- One of three cutters that swing freely under a mower's spinning disc; 300,000 a year, plus spares, as a wear part that the owner changes.
- Datum: the disc's axis. The pivot is a screw shoulder 6 mm across, at radius 64.5 mm.
- The shoulder leaves 1 mm of height between the disc's flat underside and a 10 mm screw head.
- The disc's radius is 76, and its underside is flat from radius 36 outward.
- The cut is 180 mm wide. A fixed guard starts at radius 95.7.
- 2,800 rpm, in either direction.
- On hitting a stone the blade must be able to fold back fully under the disc.
- Wet, acidic grass sap, soil and grit.

A cheap wear part that must keep an edge in wet grass: I stamp it from 0.6 mm strip of 420 stainless, which can be hardened, here to 50 HRC, and then grind the edges.

It measures 35 x 18 mm, with the hole 25 mm from the tip. The tip's corners then run at radius 90. Folded back, the short end reaches radius 75, still under the disc.

Both long edges are ground at 15°, so the bevel is 2.2 mm wide. Whichever way the disc turns, a sharp edge leads, and the blade lasts about twice as long.

The 6.3 mm hole on a 6 mm shoulder and 0.4 mm of free height let it swing even with some dirt in the joint. It weighs about 2.4 g, so it pulls on its screw with 0.0024 kg x 0.072 m x (293 /s)² = 15 N, and a stone meets little mass.

The part in CadQuery (millimetres):

```python
"""Blade. It swings about its hole at the origin; both long edges are ground."""

from math import radians, tan
import cadquery as cq

BLADE, BLADE_HOLE, BLADE_TIP, BLADE_BEVEL = (35, 18, 0.6), 6.3, 25, 15

length, width, t = BLADE
bevel = t / tan(radians(BLADE_BEVEL))
blade = (
    cq.Workplane("YZ")
    .workplane(offset=BLADE_TIP - length)
    .polyline([(-width / 2, 0), (width / 2, 0), (width / 2 - bevel, t), (bevel - width / 2, t)])
    .close()
    .extrude(length)
    .cut(cq.Workplane("XY").circle(BLADE_HOLE / 2).extrude(2, both=True))
)

result = blade
```
